- Seats a power chuck on an A2-6 lathe spindle and centres it there.
- Spindle, to ISO 702-1: taper 106.375 mm at the spindle face, 7.125° a side, nose 14 mm high.
- Six M12 bolts on a 133.4 mm circle, 15° either side of 60, 180, 300°, pass through and clamp chuck and adapter to the spindle face.
- The spindle's 19.05 mm drive button stands on the same circle, 30° from the nearest bolt.
- Chuck body: 170 mm recess, 5 mm deep; three M6 threads on 150 mm, at 60, 180, 300°, hold the adapter while the chuck is off the lathe.
- The chuck's draw mechanism stops against the front face with up to 33 kN, on a ring 110 mm across. A 68 mm nut dips 2 mm into the hole.
- Turns at 5,000 rpm; balance matters.
- 3,000 a year.

Every remounting rubs the taper, and every full stroke may knock on the front face, so both must be hard. I use a forged ring of 20MnCr5, turned, drilled, case hardened and ground. Taper and rear face are ground in one holding, because the spindle seats on both at once.

At 17 mm thick it covers the 14 mm nose with 3 mm to spare. The taper runs right through and ends at 102 mm in front. That lets the nut in, and still leaves a narrow land for the 110 mm stop ring.

The rim is 169.98 mm, a 0.02 mm fit in the body's recess. The button's hole is 19.5 mm wide and 8.5 mm deep, half the thickness. One would do, but three at 120° keep the ring balanced. The M6 heads are sunk 7 mm from the rear, clear of the spindle face.

The model, in build123d:

```python
"""Adapter."""

from math import radians, tan
from build123d import *

JAWS = (0, 120, 240)
BETWEEN_JAWS = (60, 180, 300)
EDGE = 1
BOLT_CIRCLE = 133.4
BOLT_HOLE = 13.5
BOLT_ANGLES = [a + side * 15 for a in BETWEEN_JAWS for side in (-1, 1)]
RECESS_D = 170
ADAPTER_T = 17
ADAPTER_PLAY = 0.02
TAPER_D, TAPER_ANGLE = 106.375, 7.125
BUTTON_D, BUTTON_DEPTH, BUTTON_ANGLES = 19.5, 8.5, [a + 15 for a in JAWS]
ADAPTER_CIRCLE = 150
ADAPTER_HOLE, ADAPTER_SINK_D, ADAPTER_SINK_DEPTH = 6.6, 11, 7
UP = (Align.CENTER, Align.CENTER, Align.MIN)


def on_circle(d, angles, z=0):
    return [Rot(0, 0, a) * Pos(d / 2, 0, z) for a in angles]


def turned(profile):
    """The solid of a list of (radius, z)."""
    with BuildPart() as solid:
        with BuildSketch(Plane.XZ):
            Polygon(*profile, align=None)
        revolve(axis=Axis.Z)
    return solid.part


def taper_r(z):
    return TAPER_D / 2 - (ADAPTER_T + z) * tan(radians(TAPER_ANGLE))


r = (RECESS_D - ADAPTER_PLAY) / 2
with BuildPart() as adapter:
    add(turned([(taper_r(0), 0), (r - EDGE, 0), (r, -EDGE), (r, EDGE - ADAPTER_T), (r - EDGE, -ADAPTER_T),
                (TAPER_D / 2 + EDGE, -ADAPTER_T), (taper_r(EDGE - ADAPTER_T), EDGE - ADAPTER_T)]))
    with Locations(on_circle(BOLT_CIRCLE, BOLT_ANGLES)):
        Hole(BOLT_HOLE / 2)
    with Locations(on_circle(BOLT_CIRCLE, BUTTON_ANGLES, -ADAPTER_T)):
        Cylinder(BUTTON_D / 2, BUTTON_DEPTH, align=UP, mode=Mode.SUBTRACT)
    with Locations([place * Rot(180, 0, 0) for place in on_circle(ADAPTER_CIRCLE, BETWEEN_JAWS, -ADAPTER_T)]):
        CounterBoreHole(ADAPTER_HOLE / 2, ADAPTER_SINK_D / 2, ADAPTER_SINK_DEPTH)

result = adapter.part
```
